A small gearmotor needs the part that closes its gear housing and carries the motor. Datum: the gear axis, with y up, on the housing's open face.

Housing face: 50 mm wide, from y = −25 to 43, with 5 mm corners. M3 threads lie at (±20, 38). Three long M3 screws pass right through at (−20, −20), (20, −20) and (20, 20). A ring gear, 38 mm outside, stands 0.7 mm proud of the face and must stay free to slip round under overload.

Motor: a 50 mm can of 170 g with a 13 mm pilot 2 mm high, and three M3 threads, 4 mm deep, on a 25 mm circle at 90, 210 and 330 degrees. Its pinion must run true with the ring gear. Its screws can only go in from the gears' side, and nothing may stand into the gears.

Two 1.8 mm wires leave the housing near (16, 29) in a rubber grommet for a 6.5 mm hole. Motor torque peaks at 0.21 N m. Build rate: 20 a year.

Alignment decides this part, since the loads are small. I mill it from 6061-T6 and cut both pilots from the gears' side in one set-up: a 38.1 mm recess, 0.8 mm deep, over the ring gear's end, and a 13.03 mm bore for the motor. The ring gear thus centres the plate, and the plate centres the motor.

The plate is 3.8 mm thick, which leaves 3 mm under the recess. An M3 × 6 countersunk screw sits flush there and still reaches 3 mm into the motor's 4 mm threads. The outline follows the housing, so the plate also closes its wire space.

The three long screws have 6 mm seats, 1.4 mm deep. At 28.3 mm from the axis, these just clear the 25 mm radius of the can. The grommet's hole is at (16.5, 29), also outside the can. The piece is anodised.

CAD program (CadQuery, mm):

```python
"""Motor plate. The ring gear's end centres it, and it centres the motor."""

import math
import cadquery as cq

CLEAR = {2: 2.2, 2.5: 2.9, 3: 3.4, 4: 4.5, 5: 5.5}  # clearance holes
SINK = {3: 6.8, 4: 9.1}  # countersinks for ISO 10642
RING_D = 38
RING_PLAY = 0.1
RING_PROUD = 0.8
HOUSING_W, HOUSING_TOP, HOUSING_CORNER = 50, 43, 5
HOUSING_H = HOUSING_TOP + HOUSING_W / 2
PLATE_T = 3 + RING_PROUD
CORNER = HOUSING_W / 2 - HOUSING_CORNER
PLATE_SCREWS = [(x, HOUSING_TOP - HOUSING_CORNER) for x in (-CORNER, CORNER)]
DRIVE_SCREWS = [(-CORNER, -CORNER), (CORNER, -CORNER), (CORNER, CORNER)]  # the long screws, from outside right through plate and housing
DRIVE_SEAT = (6, 1.4)  # for their heads: across and deep
PLATE_EDGE = 0.5
GROMMET_AT, GROMMET_HOLE = (16.5, 29), 6.5
MOTOR_PILOT = 13
MOTOR_PCD = 25
MOTOR_SCREWS = [(MOTOR_PCD / 2 * math.cos(a), MOTOR_PCD / 2 * math.sin(a)) for a in map(math.radians, (90, 210, 330))]
PLATE_RECESS, PLATE_BORE = RING_D + RING_PLAY, MOTOR_PILOT + 0.03
RECESS_FLOOR = cq.Plane(origin=(0, 0, RING_PROUD), xDir=(1, 0, 0), normal=(0, 0, -1))  # seen from below, so y is reversed

plate = (
    cq.Workplane("XY", origin=(0, HOUSING_TOP - HOUSING_H / 2, 0))
    .box(HOUSING_W, HOUSING_H, PLATE_T, centered=(True, True, False))
    .edges("|Z")
    .fillet(HOUSING_CORNER)
    .faces(">Z")
    .edges()
    .chamfer(PLATE_EDGE)
)
plate = plate.cut(cq.Workplane("XY").circle(PLATE_RECESS / 2).extrude(RING_PROUD))
plate = (
    plate.copyWorkplane(cq.Workplane("XY", origin=(0, 0, PLATE_T)))
    .pushPoints([(0, 0)])
    .hole(PLATE_BORE)
    .copyWorkplane(cq.Workplane(RECESS_FLOOR))
    .pushPoints([(x, -y) for x, y in MOTOR_SCREWS])
    .cskHole(CLEAR[3], SINK[3], 90, depth=PLATE_T)
    .copyWorkplane(cq.Workplane("XY", origin=(0, 0, PLATE_T)))
    .pushPoints(PLATE_SCREWS)
    .hole(CLEAR[3])
    .pushPoints(DRIVE_SCREWS)
    .cboreHole(CLEAR[3], *DRIVE_SEAT)
    .pushPoints([GROMMET_AT])
    .hole(GROMMET_HOLE)
)

result = plate
```
